The front wall of a robot's cabin frames two stacked bays and hides the works beside them. It also holds the bays' front ends.

x is from the middle, z from the cabin floor; the wall's front is the datum plane.

- Bay mouths: 279 × 251 mm inside, corner radius 17.5 mm, centred at z = 142 and 497.
- Bay screws, 3.5 mm: x = -90, 0, 90 at 134.5 mm above each centre; x = -65, 0, 65 at 134.5 mm below.
- The bays stand 1 mm behind the wall's back, on bosses at these screws. A foam strip on each bay fills this gap along its floor and some 40 mm up both sides.
- M4 fixings in floor and roof at x = ±140, 15 mm ahead of the wall. The roof's underside is at z = 640.
- Door arms sweep past at x = ±179, from z = 56 upward.
- Outer trim begins at x = ±191.
- A leak in a bay must not run out over the front.
- Each bay carries 50 N. The wall is seen, and wiped wet.
- 2,000 a year.

Nearly all of this is a flat outline with two openings, so it is 2 mm 5052-H32 sheet, laser cut and powder coated because guests see it.

Four tabs, 30 mm wide, fold forward at top and bottom. They meet the fixings 15 mm ahead, where a key reaches the lower pair from the front. The upper pair has clinched M4 nuts, for screws that come down through the roof.

The openings match the bays' inside at the top and sides. At the bottom they are 6 mm smaller, so each mouth is 245 mm high and the sheet, with the foam strip behind it, forms a dam against leaks.

Above z = 53 the wall is 355 mm wide, which leaves 1.5 mm to the door arms. Below that no arm passes, so it widens to 381 mm and closes the gap to the trim.

A web of 110 mm stays between the mouths, with screw rows for both bays.

The model, in FreeCAD:

```python
"""Fascia. Closes the front of the cabin round the two bays; tabs at top and bottom fold forward.

Drawn in the robot's place: the wall's front is y = -160, forward is -y, and the cabin floor is z = 265."""

import FreeCAD as App
import Part
from FreeCAD import Vector

THIN_WALL = 2.5
SEAM = 0.5
JAMB_Y = -160
STRIP_X = 191
SLOT_Z = 318
PLATE_T = 3
PLATE_Z = 44
WELL_TOP = PLATE_Z + PLATE_T
POST_L = 106.5
SHEET_T, DECK_Z = 2, WELL_TOP + POST_L
DECK_TOP = DECK_Z + SHEET_T
FLOOR_Z = DECK_TOP + POST_L
ROOF_Z = 905
FLOOR_TOP = FLOOR_Z + PLATE_T
LINER_W = 284
LINER_H = 256
LINER_R = 20
LINER_Z = (407, 762)
LINER_SCREW_Z = 134.5
HEAD_SCREW_X = (-90, 0, 90)
FOOT_SCREW_X = (-65, 0, 65)
LINER_SCREWS = [(x, LINER_SCREW_Z) for x in HEAD_SCREW_X] + [(x, -LINER_SCREW_Z) for x in FOOT_SCREW_X]
BAY_LIP = 6
FASCIA_X, FASCIA_SCREWS = 177.5, [(-140, -175), (140, -175)]
CLEAR = {3: 3.4, 4: 4.5, 5: 5.5, 6: 6.6, 8: 9}
CLINCH = {4: (5.4, 7.9, 2), 6: (8.7, 11, 4)}  # shank, body, height
Y, Z = Vector(0, 1, 0), Vector(0, 0, 1)


def holes(points, way, d, depth):
    """Round cutters that run this way from each point."""
    return [Part.makeCylinder(d / 2, depth, Vector(*p), way) for p in points]


def level(points, z):
    return [(x, y, z) for x, y in points]


def outline(points):
    """A polygon."""
    corners = [Vector(*p) for p in points]
    return Part.Face(Part.makePolygon(corners + corners[:1]))


def mirrored(points):
    """The right half of an outline, and its left half."""
    return [*points, *[(-x, y) for x, y in reversed(points)]]


def oblong(width, length, radius, at):
    """A cutter through the sheet with rounded corners, centred on a point of the wall's front."""
    block = Part.makeBox(width, SHEET_T, length, at - Vector(width / 2, 0, length / 2))
    corners = [e for e in block.Edges if abs(e.Length - SHEET_T) < 1e-6]
    return block.makeFillet(radius, corners)


def folded(x, tip, back, bottom, top, width, t):
    """A strip of sheet with both ends folded forward, with an inside radius of one thickness."""
    front = back - t
    section = outline([
        (x - width / 2, tip, bottom), (x - width / 2, back, bottom),
        (x - width / 2, back, top), (x - width / 2, tip, top),
        (x - width / 2, tip, top - t), (x - width / 2, front, top - t),
        (x - width / 2, front, bottom + t), (x - width / 2, tip, bottom + t),
    ])
    strip = section.extrude(Vector(width, 0, 0))
    for side, radius in ((front, t), (back, 2 * t)):
        bends = [e for e in strip.Edges if abs(e.Length - width) < 1e-6 and abs(e.CenterOfMass.y - side) < 1e-6]
        strip = strip.makeFillet(radius, bends)
    return strip


low, high = FLOOR_TOP + SHEET_T / 2, ROOF_Z - SHEET_T / 2
tab, ear = FASCIA_SCREWS[1][0], STRIP_X - SEAM
half = [(tab - 19, high), (tab - 19, high - 7), (FASCIA_X, high - 7), (FASCIA_X, SLOT_Z), (ear, SLOT_Z), (ear, low + 7), (tab - 19, low + 7), (tab - 19, low)]

fascia = outline([(x, JAMB_Y, z) for x, z in mirrored(half)]).extrude(Y * SHEET_T)
strips = [folded(x, foot - 9, JAMB_Y + SHEET_T, FLOOR_TOP, ROOF_Z, 30, SHEET_T) for x, foot in FASCIA_SCREWS]
fascia = fascia.multiFuse(strips).removeSplitter()

cutters = []
for z in LINER_Z:
    mouth = Vector(0, JAMB_Y, z + BAY_LIP / 2)  # the sheet left below it keeps the bay's loose tray off the door, and dams a leak
    cutters.append(oblong(LINER_W - 2 * THIN_WALL, LINER_H - 2 * THIN_WALL - BAY_LIP, LINER_R - THIN_WALL, mouth))
    cutters += holes([(x, JAMB_Y, z + dz) for x, dz in LINER_SCREWS], Y, 3.9, SHEET_T)
cutters += holes(level(FASCIA_SCREWS, FLOOR_TOP), Z, CLEAR[4], SHEET_T)
cutters += holes(level(FASCIA_SCREWS, ROOF_Z), Z * -1, CLINCH[4][0], SHEET_T)

result = fascia.cut(cutters)
Part.show(result)
```
